Two of these brace a drone's upright motor wall against the flat plate it stands on, one near each side, so 200 are needed a year. With the corner between the wall's front face and the plate's top as datum, the wall rises 18 mm and is 6.5 mm thick, and a notch 3 mm deep in its side is open to 7.3 mm above the plate; the plate is 3 mm thick, runs 37.5 mm forward and has a slot 3.3 mm wide from 16.9 to 27.1 mm. A hard landing jolts the motor with 14 N, 20 mm behind the wall's rear face, and the pair shares that.

The load tries to fold the wall back and forth on the plate, so I fill the corner with a triangle. It runs 32 mm along the plate and the full 18 mm up the wall. Both points are cut blunt at 3 mm, because a sharp plywood tip would split.

It is laser-cut from 3 mm birch plywood, which fits both the slot and the notch. A tab 10 mm long goes through the plate and ends flush below it. A key 7 mm high reaches back 6.5 mm through the notch, flush with the wall's rear face. Tab and key fix its place, so it can be glued without a jig, and they carry load by bearing as well as by glue. The piece is flat and has no hand, so one shape serves both sides.

The part in OpenSCAD (millimetres):

```openscad
// Gusset. x forward from the firewall, y up from the top plate.

$fn = 96;

ply = 3;
wall_t = 6.5;
wall_z = [7, 42];
seat_z = [10, 21];  // the second is the height of the plate's underside, from the same level as wall_z
gusset_l = 32;
gusset_tab = 10;
gusset_tab_at = 17;
gusset_key = 7;

high = wall_z[1] - seat_z[1] - ply;
tab_end = gusset_tab_at + gusset_tab;

module gusset() {
    linear_extrude(height = ply)
        polygon([
            [-wall_t, 0],
            [gusset_tab_at, 0],
            [gusset_tab_at, -ply],
            [tab_end, -ply],
            [tab_end, 0],
            [gusset_l, 0],
            [gusset_l, ply],
            [ply, high],
            [0, high],
            [0, gusset_key],
            [-wall_t, gusset_key]
        ]);
}

gusset();
```
